- Fixed half of a small outrunner motor that drives a drone's propeller. It holds the stator and both shaft bearings.
- Datum: mounting face, z = 0, axis upright.
- Below: a flat pad, with a 9.5 mm hole on the axis in which the shaft's end and its clip turn. Four M3 screws come up on the diagonals, one pair 19 mm apart, one 16, and enter by 3.5 mm.
- Bearings 7.94 x 3.57 mm, outer faces at z 0 and z 20.5.
- Stator: 10 mm bore, z 6.5 to 18.5, bonded; its end turns reach down to z 5.
- The rotor can, 27.7 mm across, turns from z 5.3 up.
- Three leads drop from the winding at radius 9.2 and leave sideways along the pad in a sleeve 6.8 wide and 2.8 high.
- The propeller pulls up with 9 N on the lower bearing; torque 0.09 N m.
- Cooling air must pass. Dusty outdoor use.
- 20,000 a year.

Two bearings on one shaft need seats in line, so this is a turned part in 6061-T6, with both seats bored in one chucking. The lower one opens downward, so a back-boring bar cuts it through the 6.8 mm bore between them.

The seats are 7.93 mm, a light press fit, and the bore between them narrows to 6.8. The propeller's pull drives the lower bearing up against that shoulder, so the fit does not carry the lift. The tube is 9.96 mm outside for the stator's bore, and an 11.2 mm shoulder sets the stator at z 6.5.

The flange's rim matches the can at 27.7 mm and stops at z 4.7, which leaves 0.6 mm under the can and 0.3 under the end turns. Its M3 holes are tapped right through.

Between the screws I mill four radial channels, 7 mm wide and 3.6 high, each with a 6 mm hole up to the winding. Any one passes the lead sleeve; the others let air in. The metal left between channel and screw hole is at least 1.6 mm.

The model, in OpenSCAD:

```openscad
// Motor base.

$fn = 96;

MOTOR_PITCHES = [19, 16]; // M3 motor pattern 16 x 19
MOTOR_D = 27.7;
FOOT_D = 24;
LOBE_D = 25.4;
RIM_Z = [3.6, 4.7];
STATOR_BORE = 10;
STATOR_Z = 6.5;
TUBE_D = STATOR_BORE - 0.04;
TUBE_BORE = 6.8;
TUBE_TOP = 20.5;
SHOULDER_D = 11.2;
BEARING_D = 7.94;
BEARING_W = 3.57;
SEAT_D = BEARING_D - 0.01; // light press fit against a shoulder
BASE_VENT_R = 9.2;
BASE_VENT_D = 6;
BASE_VENT_W = 7;
LEAD_IN = 0.3;
eps = 0.01;

module motor_holes() {
    for (k = [0:3])
        rotate(45 + 90 * k)
            translate([MOTOR_PITCHES[k % 2] / 2, 0, 0])
                children();
}

// (radius, z) from the lower bearing seat round the outside to the upper one.
module motor_base_profile() {
    seat = SEAT_D / 2;
    tube = TUBE_D / 2;
    polygon([
        [seat + LEAD_IN, 0],
        [FOOT_D / 2, 0],
        [LOBE_D / 2, RIM_Z[0]],
        [MOTOR_D / 2, RIM_Z[0]],
        [MOTOR_D / 2, RIM_Z[1]],
        [SHOULDER_D / 2, RIM_Z[1]],
        [SHOULDER_D / 2, STATOR_Z],
        [tube, STATOR_Z],
        [tube, TUBE_TOP - LEAD_IN],
        [tube - LEAD_IN, TUBE_TOP],
        [seat + LEAD_IN, TUBE_TOP],
        [seat, TUBE_TOP - LEAD_IN],
        [seat, TUBE_TOP - BEARING_W],
        [TUBE_BORE / 2, TUBE_TOP - BEARING_W],
        [TUBE_BORE / 2, BEARING_W],
        [seat, BEARING_W],
        [seat, LEAD_IN]
    ]);
}

module vent_slot() {
    hull()
        for (x = [0, MOTOR_D / 2])
            translate([BASE_VENT_R + x, 0])
                circle(d = BASE_VENT_W);
}

difference() {
    rotate_extrude()
        motor_base_profile();

    // vents between the four lobes; the leads leave by one
    translate([0, 0, RIM_Z[0]])
        mirror([0, 0, 1])
            linear_extrude(RIM_Z[0] + eps)
                for (a = [0:90:270])
                    rotate(a)
                        vent_slot();

    for (a = [0:90:270])
        rotate(a)
            translate([BASE_VENT_R, 0, -eps])
                cylinder(d = BASE_VENT_D, h = STATOR_Z + eps);

    // M3
    motor_holes()
        translate([0, 0, -eps])
            cylinder(r = 1.5, h = STATOR_Z + eps);
}
```
